- Closes the drive end of a 26 kg servo motor, carries it on the machine and holds the front bearing. Datum: mounting face, rearward positive.
- Machine: recess for a 110 j6 pilot, four M10 screws on a 165 mm circle at 45°, face 140 mm square.
- Bearing 62 mm outside, from 13 to 29, held both ways; a 1 mm shim and a 62 × 2 circlip lie in front of it. Shaft seal 62 × 7 from 1.2.
- Housing: aluminium, front end at 16, bore 125 mm, sealed by a 2 mm O-ring. Four M6 bolts from the rear, 61 mm to each side and 39.7 mm up and down, end at 2.6.
- Winding ends reach forward to 25.5 between radii 42 and 55, and to 27 as far out as radius 59; keep 3 mm away.
- Loads: 2,800 N radial at the bearing, 300 N axial, 85 N m.
- Coolant outside; the seat warms by about 55 °C.
- 1,500 a year.

The bearing seat has to run true to the pilot, and the part has to be stiff without touching the winding. I cast it in A356 in a permanent mould, then turn pilot, mounting face and seat in one chucking.

The flange is 16 mm thick, which gives the M6 bolts 13.4 mm of thread. Inside, the web thins to 8 mm, and eight ribs, 11 mm high, tie the bearing hub to the outer ring. They stay 6.5 mm short of the winding. The hub is 75 mm across at its tip, with at least 6.5 mm of wall round the bearing and nearly 6 mm at the circlip groove.

Aluminium opens by (21.5 − 12)e-6 × 62 × 55 = 0.032 mm more than the bearing as it warms. So the seat is 61.975 ± 0.015 mm, and the shield is warmed to fit the bearing. A 54 mm shoulder behind it takes the rearward load, the circlip the forward one.

A 124.96 mm spigot, 7 mm long, centres in the housing and carries the O-ring groove. Inner walls have 2° of draft.

The model, in build123d:

```python
"""Flange shield."""

import functools
import math
from build123d import *

FRAME = 140
FLANGE_T, FLANGE_CORNER = 16, 10
PILOT_D, PILOT_H, PILOT_BORE = 110, 3.5, 100
MOUNT_CIRCLE, MOUNT_HOLE, MOUNT_SINK = 165, 11, 13
FACE_HALF = 47
RIB_PITCH = 6.2
RIB_W = 2.2
TIE_Y, TIE_Z = 61, FACE_HALF - RIB_W / 2 - RIB_PITCH  # along x and y here; the tie bolts lie under the middle one of three ribs on each half of the housing's sides
TIE_HOLES = [(a * TIE_Y, b * TIE_Z) for a, b in ((1, 1), (-1, 1), (-1, -1), (1, -1))]
TIE_D = 6
STOCK, DRAFT, CAST_R = 1.5, 2, 2  # machining stock, degrees of draft and fillets of the gravity die castings
SHOW_DRAFT = 1  # on the outer faces
EDGE = 0.5  # chamfer of turned edges
SPIGOT_L = 7
LEAD_IN = (0.5, 1.4)
SPIGOT_PLAY = 0.04
MAIN_SPIGOT = 125
GROOVE_W = 2.65
GROOVE_H = 1.5
GROOVE_AT = 2.2
FLANGE_WEB, FLANGE_HUB, FLANGE_HUB_L, FLANGE_RING, FLANGE_RIBS, FLANGE_RIB = 8, 75, 33, 114, 8, (5, 19)
FRONT_BEARING, FRONT_BEARING_X, FRONT_SHOULDER = (30, 62, 16), 13, 54  # 6206, located
FRONT_SEAT_D = FRONT_BEARING[1] - 0.025  # 62 N7, since the aluminium opens as it warms; the bearing has C3 clearance for it
BORE_CLIP = (65, 2, 2.15)
SHIM_T = 1


def lean(length, angle=DRAFT):
    """What draft takes over a length."""
    return length * math.tan(math.radians(angle))


def blend(before, corner, after):
    """Start, middle and end of the arc that rounds a corner (u, v, radius)."""
    tip, radius = Vector(*corner[:2]), corner[2]
    a, b = (Vector(*before[:2]) - tip).normalized(), (Vector(*after[:2]) - tip).normalized()
    half = math.acos(a.dot(b)) / 2
    return tip + a * (radius / math.tan(half)), tip + (a + b).normalized() * (radius / math.sin(half) - radius), tip + b * (radius / math.tan(half))


def outline(corners, plane=Plane.XY):
    """A face through the corners; a third number rounds that corner."""
    turns = [blend(corners[k - 1], c, corners[(k + 1) % len(corners)]) if len(c) > 2 else (Vector(*c),) for k, c in enumerate(corners)]
    edges = []
    for turn, following in zip(turns, turns[1:] + turns[:1]):
        if len(turn) > 1:
            edges.append(Edge.make_three_point_arc(*turn))
        if (following[0] - turn[-1]).length > 1e-6:
            edges.append(Edge.make_line(turn[-1], following[0]))
    face = Face(Wire(edges))
    return plane.location * (face if face.normal_at().Z > 0 else -face)


def section(corners):
    """Half a section through the axis, from (radius, z) corners."""
    return outline(corners, Plane.XZ)


def band(inner, outer, z0, z1):
    """The section of a plain ring, from its diameters."""
    return section([(inner / 2, z0), (outer / 2, z0), (outer / 2, z1), (inner / 2, z1)])


def spigot(d, z, way, play=SPIGOT_PLAY, length=SPIGOT_L):
    """A spigot's contour from its root at z to its tip, without the groove."""
    r = (d - play) / 2
    return [(r, z), (r, z + way * (length - EDGE)), (r - EDGE, z + way * length)]


def ring_groove(d, z, way):
    """Floor diameter and the two walls of a spigot's O-ring groove."""
    return (d - 2 * GROOVE_H, *sorted((z + way * GROOVE_AT, z + way * (GROOVE_AT + GROOVE_W))))


def groove_section(d, z, way):
    floor, z0, z1 = ring_groove(d, z, way)
    return band(floor, d + 1, z0, z1)


def to_axis(contour, beyond):
    """All that a bore takes away: its contour, closed along the axis and past its mouth."""
    return section([(0, beyond), (contour[0][0], beyond), *contour, (0, contour[-1][1])])


def rim_edges(part, z):
    """The outline of a plate's face at z."""
    return part.faces().filter_by(Plane.XY).filter_by_position(Axis.Z, z - 0.1, z + 0.1).sort_by(lambda face: face.bounding_box().size.X)[-1].outer_wire().edges()


FLANGE_PARTING = FLANGE_T + STOCK
FLANGE_SEAT = FRONT_BEARING_X + FRONT_BEARING[2]
BORE_CLIP_X = FRONT_BEARING_X - SHIM_T - BORE_CLIP[1]
BORE_CLIP_GROOVE = (BORE_CLIP[0], BORE_CLIP_X, BORE_CLIP_X + BORE_CLIP[2])
FLANGE_PILOT = [(PILOT_D / 2, 0), (PILOT_D / 2, EDGE - PILOT_H), (PILOT_D / 2 - EDGE, -PILOT_H)]
FLANGE_BORE = [(PILOT_BORE / 2 + EDGE, -PILOT_H), (PILOT_BORE / 2, EDGE - PILOT_H), (PILOT_BORE / 2, 0), (FRONT_BEARING[1] / 2 + LEAD_IN[0], 0),
               (FRONT_SEAT_D / 2, LEAD_IN[1]), (FRONT_SEAT_D / 2, FLANGE_SEAT)]


@functools.cache
def cast_flange_shield():
    top, front = FLANGE_T + SPIGOT_L + STOCK, -PILOT_H - STOCK
    bore, ring = FRONT_BEARING[1] / 2 - STOCK, MAIN_SPIGOT / 2 + STOCK
    with BuildPart() as casting:
        with BuildSketch(Plane.XY.offset(FLANGE_PARTING)):
            RectangleRounded(FRAME, FRAME, FLANGE_CORNER)
        extrude(amount=-(FLANGE_T + 2 * STOCK), taper=SHOW_DRAFT)
        Cylinder(MAIN_SPIGOT / 2 + 2 * CAST_R + 1, 3 * FLANGE_T, mode=Mode.SUBTRACT)
        revolve(section([  # web, pilot, spigot and bearing hub
            (FRAME / 2 - 1, -STOCK), (FRAME / 2 - 1, FLANGE_PARTING), (ring + lean(SPIGOT_L), FLANGE_PARTING, CAST_R), (ring, top), (FLANGE_RING / 2, top),
            (FLANGE_RING / 2 - lean(top - FLANGE_WEB), FLANGE_WEB, 1.5 * CAST_R), (FLANGE_HUB / 2 + lean(FLANGE_HUB_L - FLANGE_WEB), FLANGE_WEB, 1.5 * CAST_R),
            (FLANGE_HUB / 2, FLANGE_HUB_L, CAST_R), (FRONT_SHOULDER / 2, FLANGE_HUB_L), (FRONT_SHOULDER / 2 + lean(FLANGE_HUB_L - FLANGE_SEAT + STOCK), FLANGE_SEAT - STOCK),
            (bore - lean(FLANGE_SEAT), FLANGE_SEAT - STOCK, 1), (bore, -STOCK), (PILOT_BORE / 2 - STOCK - lean(PILOT_H), -STOCK, CAST_R), (PILOT_BORE / 2 - STOCK, front),
            (PILOT_D / 2 + STOCK, front), (PILOT_D / 2 + STOCK + lean(PILOT_H), -STOCK, CAST_R)]), Axis.Z)
        with BuildSketch(Plane.XY.offset(FLANGE_WEB - 1)):  # ribs
            with PolarLocations((FLANGE_HUB + FLANGE_RING) / 4, FLANGE_RIBS):
                Rectangle((FLANGE_RING - FLANGE_HUB) / 2 + 5, FLANGE_RIB[0] + 1)
        extrude(amount=FLANGE_RIB[1] - FLANGE_WEB + 1, taper=DRAFT)
        fillet(casting.edges(Select.NEW).filter_by_position(Axis.Z, 0, FLANGE_RIB[1] + 0.1), 1.5)
    return casting.part


end = FLANGE_T + SPIGOT_L
with BuildPart() as shield:
    add(cast_flange_shield())
    revolve(section([(FRAME, 0), *FLANGE_PILOT, (0, -PILOT_H), (0, -10), (FRAME, -10)]), Axis.Z, mode=Mode.SUBTRACT)
    revolve(to_axis(FLANGE_BORE, -10), Axis.Z, mode=Mode.SUBTRACT)
    revolve(band(0, *BORE_CLIP_GROOVE), Axis.Z, mode=Mode.SUBTRACT)
    revolve(section([(FRAME, FLANGE_T), *spigot(MAIN_SPIGOT, FLANGE_T, 1), (PILOT_D / 2, end), (PILOT_D / 2, end + 5), (FRAME, end + 5)]), Axis.Z, mode=Mode.SUBTRACT)
    revolve(groove_section(MAIN_SPIGOT, FLANGE_T, 1), Axis.Z, mode=Mode.SUBTRACT)
    with Locations((0, 0, FLANGE_T)):
        with PolarLocations(MOUNT_CIRCLE / 2, 4, 45):
            CounterSinkHole(MOUNT_HOLE / 2, MOUNT_SINK / 2, FLANGE_T, 90)
        with Locations(*TIE_HOLES):
            Hole(TIE_D / 2, FLANGE_T)  # M6
    chamfer(rim_edges(shield, 0) + rim_edges(shield, FLANGE_T), EDGE)
    with Locations(Rot(X=180)):
        with PolarLocations(MOUNT_CIRCLE / 2, 4, 45):
            CounterSinkHole(MOUNT_HOLE / 2, MOUNT_HOLE / 2 + EDGE, FLANGE_T, 90)

result = shield.part
```
